Front half of a toy's battery and control box; a cover and a battery door close the back. Datum: the centre of the front face, y up, z inward.

Blocks plug into the front with 4.03 mm studs, 2.7 long, a press fit in 4.0 mm holes, on a 6.5 mm grid. One model uses y 32.5 (x 0, ±13) and y -19.5 (x ±6.5, ±19.5), the other y ±13 (x ±6.5). More builds will follow.

Inside: four AAA cells side by side, 10.5 × 44.5 mm each, in series through sprung contacts that clip over 1.2 mm walls. Above them lies a board, 45 × 29 × 1.2, with its underside at z 7, held by two 2.2 mm tapping screws at (±13, 19.5), 9.5 long, their heads seated in the cover at z 10.4. Plugs enter both sides at y 32.5. The door's screw comes in at (0, -40.3). Cover and door meet the case at z 9.6.

Infrared must reach the board. No wire pushed in by a child may touch a contact. 200,000 a year.

The front has to take studs anywhere and still be closed. I make the floor 3.7 mm thick with blind holes 2.75 deep, so almost 1 mm of plastic stands between a pushed-in wire and the contacts. Seven columns by thirteen rows give 49 × 88 mm. The bottom row and the two screw places stay without stud holes, which leaves 82. The pilot holes of the two board screws run right through the floor, and the screws themselves plug them.

Tinted ABS passes infrared and moulds with the blocks' accuracy. The cavity forms the outside and the stud holes, the core the inside.

Two cross walls, 1.2 mm thick, carry the contacts in slots in their tops, which fix each one sideways. They stand about 48.6 mm apart, so a 44.5 mm cell leaves some 4 mm for the springs. Two low cradles keep the cells from rolling.

The board rests on two screw bosses and two posts at z 7. The side walls, 1.4 mm thick, have drafted windows for the plugs, open at the seam, so they need no slides.

The model, in FreeCAD:

```python
"""Controller case."""

import math

import FreeCAD as App
import Part
from FreeCAD import Vector

PITCH = 6.5
THICK = 5.0
EDGE = 5.0  # hole centre to the edge of a block
HOLE = 4.0
SOCKET_DEPTH = 2.75  # blind stud holes in the front
LEAD_IN = 0.3
SEAT = 2.9  # straight length of a deep hole
DRAFT, BOSS_DRAFT, WINDOW_DRAFT = 0.5, 1.0, 4.0
PLAY = 0.2  # clearance for the contacts, and for the door and cover
PILOT = 1.75
SCREW_CLEAR = 2.4
BOSS = 4.4
WELL = 6.6
WELL_FLOOR = 1.2
BOX_COLUMNS, BOX_ROWS = 7, 13
BOX_WIDTH, BOX_HEIGHT = (BOX_COLUMNS - 1) * PITCH + 2 * EDGE, (BOX_ROWS - 1) * PITCH + 2 * EDGE
BOX_DEPTH, BOX_SEAM, BOX_WALL = 16.7, 9.6, 1.4
BOX_FLOOR = 3.7  # its stud holes are blind, so that no wire reaches a contact or the board
PARTITION_Y = 1.5 * PITCH
CONTACT_WALL_Y, CONTACT_WALL, CONTACT_WALL_TOP, CONTACT_SLOT = -40.06, 1.2, 12.7, 0.8
CELL = 10.3
CELL_SPACING = 11.2
CELL_Z = 9.05
CELL_X = [(k - 1.5) * CELL_SPACING for k in range(4)]
BRIDGES = [(-CELL_SPACING, CONTACT_WALL_Y), (CELL_SPACING, CONTACT_WALL_Y), (0, PARTITION_Y)]
CRADLE_Y, CRADLE_TOP = (-0.5 * PITCH, -4.5 * PITCH), 6.7
TONGUE_WIDTH = 5.0
DOOR_SCREW_Y = -40.3
DOOR_BOSS_Z = 13.65
DOOR_SCREW_LENGTH = 10.5
DOOR_THREAD = 4.5
BOARD_THICK = 1.2
BOARD_Z = 7.0
BOARD_TOP = BOARD_Z + BOARD_THICK
BOARD_SCREWS = [(-2 * PITCH, 3 * PITCH), (2 * PITCH, 3 * PITCH)]
BOARD_POSTS = [(-1.5 * PITCH, 5.5 * PITCH), (1.5 * PITCH, 5.5 * PITCH)]
HEADER_Y = 5 * PITCH
HEADER_WIDTH = 5.9
HEADER_HEIGHT = 4.8
PLUG_PLAY = 0.5
Z = Vector(0, 0, 1)


def row(count):
    """Places of a centred row of holes."""
    return [(k - (count - 1) / 2) * PITCH for k in range(count)]


def taper(height, draft=BOSS_DRAFT):
    """What a drafted face gains or loses over a height."""
    return height * math.tan(math.radians(draft))


def lead_in(diameter, mouth, way, size=LEAD_IN):
    """The chamfer at the mouth of a hole that runs from there along z, up (1) or down (-1)."""
    return Part.makeCone(diameter / 2 + size, diameter / 2 - size, 2 * size, Vector(0, 0, mouth), Vector(0, 0, way))


def post(diameter, root, tip):
    """A drafted round boss along z, of that diameter at its tip."""
    height = abs(tip - root)
    way = Vector(0, 0, math.copysign(1, tip - root))
    return Part.makeCone(diameter / 2 + taper(height), diameter / 2, height, Vector(0, 0, root), way)


def cored(diameter, mouth, floor, seat, lead=LEAD_IN):
    """A blind hole along z with a lead-in: straight at its seat, which is its mouth or its floor, and drafted beyond."""
    other = floor if seat == mouth else mouth
    knee = seat + math.copysign(SEAT, other - seat) if abs(other - seat) > 1.5 * SEAT else other
    hole = Part.makeCylinder(diameter / 2, abs(knee - seat), Vector(0, 0, min(seat, knee)))
    if knee != other:
        hole = hole.fuse(post(diameter - 2 * taper(abs(floor - knee)), knee, floor) if seat == mouth else post(diameter, mouth, knee))
    return hole.fuse(lead_in(diameter, mouth, math.copysign(1, floor - mouth), lead))


def rectangle(x0, x1, y0, y1, z):
    """A rectangular wire at a height."""
    return Part.makePolygon([Vector(x0, y0, z), Vector(x1, y0, z), Vector(x1, y1, z), Vector(x0, y1, z), Vector(x0, y0, z)])


def rounded_rectangle(width, height, radius, z):
    """A centred rectangular wire with round corners at a height."""
    x, y = width / 2 - radius, height / 2 - radius
    corners = [(x, y, 0), (-x, y, 90), (-x, -y, 180), (x, -y, 270)]
    arcs = [Part.makeCircle(radius, Vector(cx, cy, z), Z, angle, angle + 90) for cx, cy, angle in corners]
    edges = []
    for k, arc in enumerate(arcs):
        edges.append(arc)
        edges.append(Part.makeLine(arc.Vertexes[-1].Point, arcs[(k + 1) % 4].Vertexes[0].Point))
    return Part.Wire(edges)


def drafted(x0, x1, y0, y1, start, end, draft):
    """A block along z, of those sizes at its start, that narrows towards its end."""
    d = taper(abs(end - start), draft)
    return Part.makeLoft([rectangle(x0, x1, y0, y1, start), rectangle(x0 + d, x1 - d, y0 + d, y1 - d, end)], True, True)


def rib(x0, x1, y0, y1, root, tip):
    """A drafted wall or block along z, of those sizes at its tip."""
    return drafted(x0, x1, y0, y1, tip, root, -DRAFT)


def slot(width, length, x, y, z):
    """A block to cut away, centred on x and y, from z up."""
    return Part.makeBox(width, length, THICK, Vector(x - width / 2, y - length / 2, z))


def tray(outer_at, floor_at):
    """The box's walls from the seam to one of its faces, with that face."""
    d = taper(abs(outer_at - BOX_SEAM), DRAFT)
    outer = Part.makeLoft([
        rounded_rectangle(BOX_WIDTH, BOX_HEIGHT, 1.0, BOX_SEAM),
        rounded_rectangle(BOX_WIDTH - 2 * d, BOX_HEIGHT - 2 * d, 1.0 - d, outer_at),
    ], True, True)
    x, y = BOX_WIDTH / 2 - BOX_WALL, BOX_HEIGHT / 2 - BOX_WALL
    return outer.cut(drafted(-x, x, -y, y, BOX_SEAM, floor_at, DRAFT))


def plug_ways():
    """Windows in the side walls for the mouths of the two sockets, widest at the seam."""
    ways = []
    half = HEADER_WIDTH / 2 + PLUG_PLAY
    for end in (BOARD_TOP - PLUG_PLAY / 2, BOARD_TOP + HEADER_HEIGHT + PLUG_PLAY / 2):
        for side in (1, -1):
            x = side * (BOX_WIDTH - BOX_WALL) / 2
            ways.append(drafted(x - BOX_WALL, x + BOX_WALL, HEADER_Y - half, HEADER_Y + half, BOX_SEAM, end, WINDOW_DRAFT))
    return ways


inner, lid = BOX_WIDTH / 2 - BOX_WALL / 2, BOX_DEPTH - BOX_WALL
holes = [(x, y) for x in row(BOX_COLUMNS) for y in row(BOX_ROWS)[1:] if (x, y) not in BOARD_SCREWS]

part = tray(0, BOX_FLOOR)
socket = cored(HOLE, 0, SOCKET_DEPTH, seat=0)
part = part.cut([socket.translated(Vector(x, y, 0)) for x, y in holes])

for y in (PARTITION_Y, CONTACT_WALL_Y):
    part = part.fuse(rib(-inner, inner, y - CONTACT_WALL / 2, y + CONTACT_WALL / 2, BOX_FLOOR, CONTACT_WALL_TOP))
    part = part.fuse(rib(-inner, inner, y - CONTACT_WALL / 2 + 0.1, y + CONTACT_WALL / 2 - 0.1, CONTACT_WALL_TOP, CONTACT_WALL_TOP + CONTACT_SLOT))
part = part.removeSplitter()
for places, width in ((BRIDGES, CELL_SPACING + TONGUE_WIDTH), ([(x, PARTITION_Y) for x in CELL_X[::3]], TONGUE_WIDTH)):  # a slot for each contact
    part = part.cut([slot(width + 2 * PLAY, 2 * CONTACT_WALL, x, y, CONTACT_WALL_TOP) for x, y in places])
for side in (1, -1):  # room for the skirts of door and cover
    part = part.cut(slot(2 * (BOX_WALL + PLAY), BOX_HEIGHT, side * BOX_WIDTH / 2, 0, BOX_SEAM))
part = part.fuse(rib(BOX_WALL + PLAY - BOX_WIDTH / 2, BOX_WIDTH / 2 - BOX_WALL - PLAY, 0.1 - BOX_HEIGHT / 2, BOX_WALL - 0.1 - BOX_HEIGHT / 2, BOX_SEAM, lid - 0.1))
part = part.removeSplitter()
# the door's screw well slides in here
part = part.cut(slot(WELL + 2 * PLAY, 3 * BOX_WALL, 0, -BOX_HEIGHT / 2, DOOR_BOSS_Z - PLAY))

cells = [Part.makeCylinder((CELL + LEAD_IN) / 2, BOX_HEIGHT, Vector(x, -BOX_HEIGHT / 2, CELL_Z), Vector(0, 1, 0)) for x in CELL_X]
for y in CRADLE_Y:
    cradle = rib(-inner, inner, y - CONTACT_WALL / 2, y + CONTACT_WALL / 2, BOX_FLOOR, CRADLE_TOP)
    part = part.fuse(cradle.cut(cells))

for x, y in BOARD_POSTS:
    part = part.fuse(post(2.4, BOX_FLOOR, BOARD_Z).translated(Vector(x, y, 0)))
for x, y in BOARD_SCREWS:
    part = part.fuse(post(BOSS, BOX_FLOOR, BOARD_Z).translated(Vector(x, y, 0)))
    part = part.cut(Part.makeCylinder(PILOT / 2, BOARD_Z, Vector(x, y, 0)))
part = part.removeSplitter()

door_screw = Vector(0, DOOR_SCREW_Y, 0)
thread_top = DOOR_BOSS_Z + WELL_FLOOR + DOOR_THREAD - DOOR_SCREW_LENGTH
part = part.fuse(post(BOSS + PLAY, BOX_FLOOR, DOOR_BOSS_Z).translated(door_screw)).removeSplitter()
part = part.cut(post(SCREW_CLEAR, DOOR_BOSS_Z, thread_top).translated(door_screw))
part = part.cut(cored(PILOT, thread_top, BOX_FLOOR, seat=thread_top, lead=PLAY).translated(door_screw))

part = part.cut(plug_ways())

result = part.removeSplitter()
Part.show(result)
```
